- Purpose: clamps a fibre cord's yarn and jacket to the back of a plug, at the bench, in one stroke of a crimping die.
- Datum: the rear face of a bead on the plug's post, where this part stops. The bead is 5.9 mm across and tapers to 5.75 at that face. Lengths run rearward.
- Post: 5 mm across, 0 to 4.5 mm, with three grooves 0.15 deep at 0.9, 2.2 and 3.5. The yarn lies on it about 0.05 thick.
- Cord: jacket 3 mm outside and 2 mm inside, starting at 6.6. A metal eyelet, 1.7 outside, backs it from inside as far as 12.0.
- The part waits on the cord and slides up from behind.
- A rubber boot is pushed over it afterwards, so no edge may stand above the bead.
- Pull on the cord: 50 N. Indoors, -10 to 60 °C.
- 500,000 a year.

It has to flow into grooves and stay there, which asks for a ductile metal with an even wall. Brass C260, 0.35 mm thick, is deep drawn to a stepped cup and trimmed at both ends. At this volume that beats turning, which would cut most of the bar away.

A ring made in its crimped shape can't be fitted: the neck's bore is 0.3 mm too small to slide on the jacket, and the barrel's grooves, 4.75 mm across inside, won't pass the 5 mm post. So the cup is drawn without grooves, with a bore of 5.3 mm in the barrel and 3.2 mm in the neck. That clears the jacket, and the yarn at 5.1 mm across on the post, by 0.1 mm all round, and the die closes it to the sizes below. The program ends in this cup and keeps the crimped shape for the die.

The cup starts 10 mm long. The squeezed metal also grows longer, by up to 1.4 mm if the wall stays 0.35 mm thick, and even then the neck ends at 11.4, still on the eyelet. Trial crimps set the trimmed length, so that the crimped ring comes out at 10 mm.

Crimped, the barrel has a 5.05 mm bore. That leaves 0.025 mm for yarn 0.05 mm thick, so the strands are squeezed by half and pressed into the three grooves. Outside it measures 5.75 mm, level with the bead's rear edge.

The barrel is 4.9 mm long and covers the whole post. A cone of 1.7 mm, with blended corners for drawing, leads down to the neck. The neck closes to a 2.7 mm bore on a 3 mm jacket, and with a total length of 10 mm it grips 3.4 mm, all of it backed by the eyelet.

If the neck took the full 50 N, its 3.35 mm² would carry 15 MPa.

The part in FreeCAD (millimetres):

```python
"""Crimp ring."""

import math

import FreeCAD as App
import Part
from FreeCAD import Vector

POST_D = 5
RING_T, RING_L, RING_BARREL, RING_CONE = 0.35, 10, 4.9, 1.7
CORD_D = 3
CUP_BORE, CUP_NECK = POST_D + 0.3, CORD_D + 0.2  # as drawn: 0.1 clear of yarn and jacket all round


def stepped_plug(barrel, neck, length, wall=0):
    """The crimp ring's bore with blended steps, or its outside, one wall further out."""
    shoulder = RING_BARREL + 0.3 * wall  # keeps the cone as thick as the rest
    large, small = barrel + 2 * wall, neck + 2 * wall
    cone_end = shoulder + RING_CONE
    slope = math.atan2((large - small) / 2, RING_CONE)
    front_r, rear_r = 3 * RING_T + wall, 5 * RING_T - wall
    # distance from each corner to the ends of its blend
    front = front_r * math.tan(slope / 2)
    rear = rear_r * math.tan(slope / 2)

    start = Vector(0, 0, 0)
    end = Vector(length, 0, 0)
    neck_end = Vector(length, small / 2, 0)
    rear_start = Vector(cone_end + rear, small / 2, 0)
    rear_mid = rear_start + Vector(-math.sin(slope / 2), 1 - math.cos(slope / 2), 0) * rear_r
    rear_end = Vector(cone_end - rear * math.cos(slope), small / 2 + rear * math.sin(slope), 0)
    front_start = Vector(shoulder + front * math.cos(slope), large / 2 - front * math.sin(slope), 0)
    front_end = Vector(shoulder - front, large / 2, 0)
    front_mid = front_end + Vector(math.sin(slope / 2), math.cos(slope / 2) - 1, 0) * front_r
    barrel_end = Vector(0, large / 2, 0)

    profile = Part.Wire([
        Part.LineSegment(start, end).toShape(),
        Part.LineSegment(end, neck_end).toShape(),
        Part.LineSegment(neck_end, rear_start).toShape(),
        Part.Arc(rear_start, rear_mid, rear_end).toShape(),
        Part.LineSegment(rear_end, front_start).toShape(),
        Part.Arc(front_start, front_mid, front_end).toShape(),
        Part.LineSegment(front_end, barrel_end).toShape(),
        Part.LineSegment(barrel_end, start).toShape(),
    ])
    return Part.Face(profile).revolve(Vector(0, 0, 0), Vector(1, 0, 0), 360)


def make_ring(barrel, neck, length):
    return stepped_plug(barrel, neck, length, RING_T).cut(stepped_plug(barrel, neck, length))


# As drawn: plain and wide enough to slide up the cord and over the yarn; trial crimps set its trimmed length
cup = make_ring(CUP_BORE, CUP_NECK, RING_L)

result = cup
Part.show(result)
```
